Datum: centre and lower edge of an RJ45 jack's face; sizes in mm.
- Connects the metal shield of a plug to the jack's cast housing, on both sides, for 750 matings.
- Plug: 11.68 wide, centred, entering to 8.5 deep.
- Side grooves in the port: 13.1 across at the face, narrowing by 0.5 degrees a side, 4.8 to 9.1 up, running back to a wall at 12 deep.
- That wall is 1.3 thick. A rim 0.5 high and 10.25 wide stands on its front from 6.15 up, round an opening that must stay clear.
- Two holes through the wall: 5.15 to 5.9 off centre, 8.5 to 9.25 up, lower edges rounded to 0.45. The wall's rear can be reached before the housing is closed.
- It must not come out with the plug.
- Two a coupler, 600,000 a year.

One stamping does both sides: a U of phosphor bronze, 0.15 thick and nickel-plated, from a progressive die.

Its bar lies on the wall below the rim, from 4.7 to 6.05 up. Two arms, 0.5 wide, run up beside the rim, pass through the holes and fold down 1.5 behind the wall, over the rounded edges. That holds the spring against the plug's drag. The tabs stay straight until it is fitted.

The leaves run forward in the grooves. At their crests, 4.4 deep, the inner faces stand 5.63 off centre. The plug's side is at 5.84, so it spreads each leaf by 0.2. Ahead of the crest each leaf flares out to the groove's wall at 1.5 deep. The flare leads the plug in, and its end touches the casting, which gives the shield current a short path. The leaves are 3.7 high, but only 1.0 where they leave the bar.

The model, in FreeCAD:

```python
"""Shield spring."""

from math import radians, sin, tan
import FreeCAD as App
import Part
from FreeCAD import Vector

FACE_W = 14.5
EDGE_R = 0.3
WALL = 1
BACK_Y, BACK_T = 12, 1.3  # the port's back wall
SHIELD_T, SHIELD_R = 0.15, 0.3
SHIELD_Z, SHIELD_BAR_Z = (4.7, 8.65), 6.05
SHIELD_ARM_X = (5.25, 5.75)  # the arms end where the leaves' bends begin
LEAF_ROOT_X, LEAF_CREST, LEAF_TIP = 6.25, (5.7, 4.4), (6.47, 1.5)
LEAF_Z, LEAF_FLARE_Y, LEAF_R = (5.05, 8.75), (7.8, 10.5), 0.6
FOLD_LEN, FOLD_R = 1.5, 0.45
SIDES = (-1, 1)


def rounded_face(corners):
    """Flat face from its corners, each a point and a radius, 0 for a sharp one."""
    edges, ends = [], []
    arcs = []
    for (a, _), (p, r), (b, _) in zip(corners[-1:] + corners[:-1], corners, corners[1:] + corners[:1]):
        if not r:
            ends.append((p, p))
            arcs.append(None)
            continue
        u, v = (a - p).normalize(), (b - p).normalize()
        half = u.getAngle(v) / 2
        start, end = p + u * (r / tan(half)), p + v * (r / tan(half))
        middle = p + (u + v).normalize() * (r / sin(half) - r)
        ends.append((start, end))
        arcs.append(Part.Arc(start, middle, end).toShape())

    for i, arc in enumerate(arcs):
        edges.append(Part.LineSegment(ends[i - 1][1], ends[i][0]).toShape())
        if arc:
            edges.append(arc)
    return Part.Face(Part.Wire(edges))


def strip(path, thickness, radius):
    """Edge view of a bent strip, from the corners of its middle line and its inside radius."""
    points = [Vector(x, y, 0) for x, y in path]
    runs = [(b - a).normalize() for a, b in zip(points, points[1:])]
    left, right = [], []
    for p, d0, d1 in zip(points, runs[:1] + runs, runs + runs[-1:]):
        miter = Vector(-d0.y - d1.y, d0.x + d1.x, 0) * (thickness / 2 / (1 + d0.dot(d1)))
        turn = d0.cross(d1).z
        left_r = right_r = 0
        if turn > 0:
            left_r, right_r = radius, radius + thickness
        elif turn < 0:
            left_r, right_r = radius + thickness, radius
        left.append((p + miter, left_r))
        right.append((p - miter, right_r))
    return rounded_face(right + left[::-1])


def leaf_path():
    """From one leaf's tip, over its crest and along the plate, to the other's tip."""
    right = [(LEAF_ROOT_X, BACK_Y - SHIELD_T / 2), LEAF_CREST, LEAF_TIP]
    return [(-x, y) for x, y in reversed(right)] + right


def fold_path(folded=True):
    """An arm and its tab, which stays straight until the spring is fitted."""
    front, back, top = BACK_Y - SHIELD_T / 2, BACK_Y + BACK_T + SHIELD_T / 2, SHIELD_Z[1] - SHIELD_T / 2
    path = [(front, SHIELD_BAR_Z), (front, top)]
    if folded:
        return path + [(back, top), (back, top - FOLD_LEN)]
    return path + [(back + FOLD_LEN - (FOLD_R + SHIELD_T / 2) * (2 - radians(90)), top)]


folded = True

leaf = rounded_face([
    (Vector(-FACE_W / 2, y, z), r)
    for y, z, r in [
        (LEAF_TIP[1], LEAF_Z[0], LEAF_R), (BACK_Y, LEAF_Z[0], 0), (BACK_Y, SHIELD_BAR_Z, 0),
        (LEAF_FLARE_Y[1], SHIELD_BAR_Z, 0), (LEAF_FLARE_Y[0], LEAF_Z[1], 0), (LEAF_TIP[1], LEAF_Z[1], LEAF_R),
    ]
]).extrude(Vector(FACE_W, 0, 0))
spring = strip(leaf_path(), SHIELD_T, SHIELD_R).extrude(Vector(0, 0, LEAF_Z[1])).common(leaf)

inner, outer = SHIELD_ARM_X
plate = rounded_face([
    (Vector(x, BACK_Y, z), r)
    for x, z, r in [
        (-outer, SHIELD_Z[0], EDGE_R), (outer, SHIELD_Z[0], EDGE_R),
        (outer, SHIELD_BAR_Z + WALL, 0), (inner, SHIELD_BAR_Z + WALL, 0),
        (inner, SHIELD_BAR_Z, EDGE_R), (-inner, SHIELD_BAR_Z, EDGE_R),
        (-inner, SHIELD_BAR_Z + WALL, 0), (-outer, SHIELD_BAR_Z + WALL, 0),
    ]
]).extrude(Vector(0, -SHIELD_T, 0))
spring = spring.fuse(plate)

upright = App.Rotation(Vector(1, 1, 1), 120)  # turns X to Y and Y to Z
for side in SIDES:  # arms, whose ends are folded behind the back wall
    profile = strip(fold_path(folded), SHIELD_T, FOLD_R)
    profile.Placement = App.Placement(Vector(side * inner, 0, 0), upright)
    arm = profile.extrude(Vector(side * (outer - inner), 0, 0))
    spring = spring.fuse(arm)

result = spring.removeSplitter()
Part.show(result)
```
